Design the housing for an encoder on the back of a servo motor; 10,000 a year. It carries two bearings and the optics, and is itself held by a flat spring.

Datum: the spring's rear face on the motor's axis, z away from the motor. The spring takes M3 screws at x 0, y ±25 and has a 28 bore. Two bearings, 19 outside and 6 wide, lie from z −0.3 to 5.7 and from 6.7 to 12.7. A 27 N washer between them pushes their outer rings apart; the rings are bonded in.

The detector board lies at z 12.7, flush with the rear bearing, and its height sets a 0.4 optical gap. It has M2 screws at x ±11, y −20.5, and a row of pins at y −22.5, 14.5 long, standing 0.7 below it. A dust ring, 58 outside, sits there too, on four M2.5 screws on a 50 circle at 45°. Frame screws leave a 61 mm circle free. It reaches about 90 °C.

The bearings and the board's seat must be true to each other, and the rest is only a shell. So it is an A380 die casting, and the bore and the deck are turned.

It is a cup with a deck 3.5 mm thick and walls of about 2.5 mm. The bearing hub hangs from the deck and passes through the spring's bore. Both bearings share one bore of 19.03 mm, which leaves room for the bonding compound. A 1.5 mm lip with a 16 mm hole stops the front bearing. The bore opens at the deck, so the faced deck sets the board's height against the rear bearing.

Two 7 mm feet stand 1.2 mm beyond the rim, so only they touch the spring. Columns inside the wall give the M3 and M2.5 threads their depth. A slot 1.5 mm deep in the deck clears the pins. The outside is 59 mm at a turned band by the rim, inside the 61 mm circle.

The part in CadQuery (millimetres):

```python
"""Encoder body.

Here z counts from the motor's mounting face, away from the motor's shaft end: the brief's datum, the spring's rear face, lies at z = 117.3.
"""

import math
import cadquery as cq

STOCK = 0.5
OUTER_DRAFT = 1.5
INNER_DRAFT = 3
ENCODER_BEARING = (8, 19, 6)
ENCODER_WAVE = dict(outside=18.6, bore=15.3, thick=0.25, high=1, free=1.6)
COUPLING_AT = 117
COUPLING_T = 0.3
BODY_FOOT_Y = 25
BODY_FOOT_D = 7
BODY_FOOT_H = 1.2
BODY_D, BODY_WALL, BODY_DECK_T, BODY_HUB_D, BODY_BAND_D, BODY_BAND_H = 58, 2.5, 3.5, 25, 59, 4
ENCODER_BEARING_AT, BODY_LIP_T, BODY_LIP_D = 117, 1.5, 16
ENCODER_BEARINGS_AT = (ENCODER_BEARING_AT, ENCODER_BEARING_AT + ENCODER_BEARING[2] + ENCODER_WAVE["high"])
BODY_TOP_AT = ENCODER_BEARINGS_AT[1] + ENCODER_BEARING[2]
BOARD_SCREW_CIRCLE = 50
BOARD_SCREW_ANGLE = 45
DETECTOR_SCREW = (11, -20.5)
HEADER_PINS = 8
HEADER_PITCH = 2
HEADER_Y = -22.5
BODY_AT = COUPLING_AT + COUPLING_T
BODY_HUB_AT = ENCODER_BEARING_AT - BODY_LIP_T
BODY_RIM_AT = BODY_AT + BODY_FOOT_H
TAP_DRILL = {2: 1.6, 2.5: 2.05, 3: 2.5, 4: 3.3, 5: 4.2}


def polar(radius, angle):
    return radius * math.cos(math.radians(angle)), radius * math.sin(math.radians(angle))


def bolt_circle(diameter, count, start):
    return [polar(diameter / 2, start + k * 360 / count) for k in range(count)]


def lean(depth, angle):
    return abs(depth) * math.tan(math.radians(angle))


BODY_HOLES = [(0, side * BODY_FOOT_Y) for side in (-1, 1)]
BOARD_HOLES = bolt_circle(BOARD_SCREW_CIRCLE, 4, BOARD_SCREW_ANGLE)
DETECTOR_HOLES = [(side * DETECTOR_SCREW[0], DETECTOR_SCREW[1]) for side in (-1, 1)]
BODY_TAP = (3, 6.6, 7.6)
BOARD_TAP = (2.5, 6, 7.6)


def turned(*corners):
    """A round piece from half of its section, as (radius, z) corners."""
    return cq.Workplane("XZ").polyline(corners).close().revolve(360, (0, 0, 0), (0, 1, 0))


def drafted(outline, start, end, angle):
    """The outline drawn out from z = start to z = end, narrowing by the draft angle."""
    wires = [outline(start, 0), outline(end, lean(end - start, angle))]
    return cq.Workplane(obj=cq.Solid.makeLoft(wires, True))


def cone(diameter, start, end, angle):
    """A round boss or core pin from z = start to z = end, narrowing by the draft angle."""
    return turned((0, start), (diameter / 2, start), (diameter / 2 - lean(end - start, angle), end), (0, end))


def tapped_hole(thread, depth, drilled):
    """A blind tapped hole going down from z = 0, with the drill's point."""
    core = TAP_DRILL[thread] / 2
    return turned((0, 0), (thread / 2, 0), (thread / 2, -depth), (core, -depth), (core, -drilled), (0, -drilled - lean(core, 20)))


def room_outline(z, inset):
    """The room inside the cup, running round the screw posts with rounded corners, drawn in by the inset."""
    wall = BODY_D / 2 - BODY_WALL + 0.5 - inset
    corner = 1.5 - inset
    reach = wall - corner  # the corners' centres lie on this radius
    posts = []
    for holes, radius in ((BOARD_HOLES, 2.8 + inset), (BODY_HOLES, BODY_FOOT_D / 2 + 0.1 + inset)):
        for x, y in holes:
            away = math.hypot(x, y)
            spread = math.degrees(math.acos((away**2 + reach**2 - (radius + corner) ** 2) / (2 * away * reach)))
            posts.append((math.degrees(math.atan2(y, x)), spread, away, radius))
    posts.sort()

    outline = cq.Workplane("XY", origin=(0, 0, z)).moveTo(*polar(wall, posts[0][0] - posts[0][1]))
    for post, following in zip(posts, posts[1:] + posts[:1]):
        angle, spread, away, radius = post
        centre = cq.Vector(*polar(away, angle))
        bends = []
        for side in (-1, 1):
            middle = cq.Vector(*polar(reach, angle + side * spread))
            to_wall, to_post = middle.normalized(), (centre - middle).normalized()
            bends.append((middle + (to_wall + to_post).normalized() * corner, middle + to_post * corner))
        leave, arrive = angle + spread, following[0] - following[1]
        outline = (
            outline.threePointArc(bends[0][0], bends[0][1])
            .threePointArc(polar(away - radius, angle), bends[1][1])
            .threePointArc(bends[1][0], polar(wall, leave))
            .threePointArc(polar(wall, leave + (arrive - leave) % 360 / 2), polar(wall, arrive))
        )
    return outline.close().val()


def well_outline(z, inset):
    return (
        cq.Workplane("XY", origin=(0, HEADER_Y, z))
        .slot2D(HEADER_PINS * HEADER_PITCH + 2 - 2 * inset, 4 - 2 * inset)
        .val()
    )


def encoder_body_casting():
    """A cup on two feet with the bearing hub inside, as it leaves the die, which parts at its rim."""
    top, deck, band_end = BODY_TOP_AT + STOCK, BODY_TOP_AT - BODY_DECK_T, BODY_RIM_AT + BODY_BAND_H
    room = drafted(room_outline, BODY_RIM_AT, deck, INNER_DRAFT).faces(">Z").edges().fillet(0.6)
    casting = (
        cone(BODY_BAND_D + 2 * STOCK + 0.2, BODY_RIM_AT, band_end, INNER_DRAFT)
        .union(cone(BODY_D + 0.6, band_end, top, OUTER_DRAFT))
        .cut(room)
        .union(cone(BODY_HUB_D + 1, deck, BODY_HUB_AT, 4))
    )
    casting = (
        casting.edges("%CIRCLE")
        .filter(lambda e: abs(e.Center().z - deck) < 0.05 and abs(2 * e.radius() - BODY_HUB_D - 1) < 0.05)
        .fillet(0.8)
    )
    foot = cone(BODY_FOOT_D, BODY_RIM_AT, BODY_AT - STOCK, 6)
    for x, y in BODY_HOLES:
        casting = casting.union(foot.translate((x, y, 0)))
    return (
        casting.cut(cone(ENCODER_BEARING[1] - 0.6, top, ENCODER_BEARING_AT + STOCK, INNER_DRAFT))
        .cut(cone(BODY_LIP_D - 0.6, ENCODER_BEARING_AT + STOCK, BODY_HUB_AT, 6))
        .cut(drafted(well_outline, top, BODY_TOP_AT - 1.5, 7))  # room for the header's pins
    )


BODY_BAND_CONTOUR = [(BODY_BAND_D / 2 - 0.4, BODY_RIM_AT), (BODY_BAND_D / 2, BODY_RIM_AT + 0.4), (BODY_BAND_D / 2, BODY_RIM_AT + BODY_BAND_H + 1)]
BODY_SEAT_R = ENCODER_BEARING[1] / 2 + 0.015  # room for the retaining compound
BODY_SEAT_CONTOUR = [(BODY_SEAT_R + 0.3, BODY_TOP_AT), (BODY_SEAT_R, BODY_TOP_AT - 0.3), (BODY_SEAT_R, ENCODER_BEARING_AT), (BODY_LIP_D / 2, ENCODER_BEARING_AT), (BODY_LIP_D / 2, BODY_HUB_AT - 0.5)]

body = encoder_body_casting().intersect(
    turned((BODY_BAND_CONTOUR[0][0], BODY_AT), *BODY_BAND_CONTOUR, (BODY_BAND_D / 2, BODY_TOP_AT), *BODY_SEAT_CONTOUR,
           (BODY_HUB_D / 2 + 2, BODY_HUB_AT - 0.5), (BODY_HUB_D / 2 + 2, BODY_AT))
)
body_tap = tapped_hole(*BODY_TAP).rotate((0, 0, 0), (0, 1, 0), 180)
for x, y in BODY_HOLES:
    body = body.cut(body_tap.translate((x, y, BODY_AT)))
board_tap = tapped_hole(*BOARD_TAP)
for x, y in BOARD_HOLES:
    body = body.cut(board_tap.translate((x, y, BODY_TOP_AT)))
body = body.cut(
    cq.Workplane("XY", origin=(0, 0, BODY_TOP_AT)).pushPoints(DETECTOR_HOLES).circle(2 / 2).extrude(-5)
)

result = body
```
